This is the first gear of a small four-stage reducer, fitted to each of a vehicle's four drive motors.

- Motor shaft: 2 mm in diameter, with a flat 0.5 mm from its centre. The gear is pressed on and must not slip.
- Mating gear: 20 teeth, module 0.5, 20 degree pressure angle, profile shift -0.4, 2.2 mm wide, made of plastic. Centre distance 7.25 mm.
- Ratio 20:9.
- Speed up to 3,700 rpm; torque up to 17 mN m when a wheel jams.
- Greased, inside a closed case. Classrooms want it quiet.
- Quantity: 4,000 a year.

The ratio sets nine teeth, which is few: uncorrected teeth would be deeply undercut, with little material left round the shaft. A profile shift of +0.4 answers the mating gear's -0.4, keeps the 7.25 mm centre distance and thickens the roots. About 0.85 mm of wall then remains between bore and tooth root.

In a jam the tooth force is 17 mN m / 2.25 mm = 7.6 N. Over the 2.2 mm width that is roughly 23 MPa at the root, which acetal bears for a short time. It also runs quietly at motor speed.

The bore is 1.94 mm with a matching flat. The 0.06 mm of press keeps the gear in place, while the flat carries the torque.

I mould it, with teeth and bore in the same mould half so that they run true to each other. The teeth are thinned slightly for backlash.

The model, in build123d:

```python
"""Motor pinion."""

import math
from functools import cache
from build123d import *

ROTOR_D = 2
ROTOR_FLAT = 0.5
FINE = 0.5
SMALL_Z = 9
FINE_SHIFT = 0.4
THINNED = 0.07  # each tooth is thinned by this share of its module, for backlash
CLUSTER_W = 2.2
PRESS = 0.06
Z = Vector(0, 0, 1)


def polar(radius, degrees):
    return radius * math.cos(math.radians(degrees)), radius * math.sin(math.radians(degrees))


def tip_diameter(module, count, shift):
    return module * (count + 2 * (0.95 + shift))


@cache
def teeth(module, count, shift):
    """An involute gear of 20 degrees with a tooth on +x."""
    pressure, pitch = math.radians(20), module * count / 2
    base, tip, root = pitch * math.cos(pressure), tip_diameter(module, count, shift) / 2, pitch - module * (1.25 - shift)
    involute = lambda angle: math.tan(angle) - angle
    at_pitch = module * (math.pi / 2 + 2 * shift * math.tan(pressure) - THINNED) / (2 * pitch)
    half = lambda r: math.degrees(at_pitch + involute(pressure) - involute(math.acos(min(base / r, 1))))
    low, step = max(base, root + module / 8), 360 / count
    flank = (low, (2 * low + tip) / 3, tip)
    with BuildSketch() as outline:
        with BuildLine():
            for middle in (k * step for k in range(count)):
                ThreePointArc(*(polar(r, middle - half(r)) for r in flank))
                Line(polar(tip, middle - half(tip)), polar(tip, middle + half(tip)))
                ThreePointArc(*(polar(r, middle + half(r)) for r in flank))
                Polyline(*(polar(r, middle + turn) for r, turn in ((low, half(low)), (root, half(low)), (root, step - half(low)), (low, step - half(low)))))
        make_face()
    return outline.sketch.face()


@cache
def make_motor_pinion():
    """The flat in its bore faces +x."""
    with BuildPart() as pinion:
        extrude(teeth(FINE, SMALL_Z, FINE_SHIFT), CLUSTER_W, Z)
        with BuildSketch():
            Circle((ROTOR_D - PRESS) / 2)
            with Locations((ROTOR_FLAT, 0)):
                Rectangle(ROTOR_D, ROTOR_D, align=(Align.MIN, Align.CENTER), mode=Mode.SUBTRACT)
        extrude(amount=CLUSTER_W, mode=Mode.SUBTRACT)
    return pinion.part


result = make_motor_pinion()
```
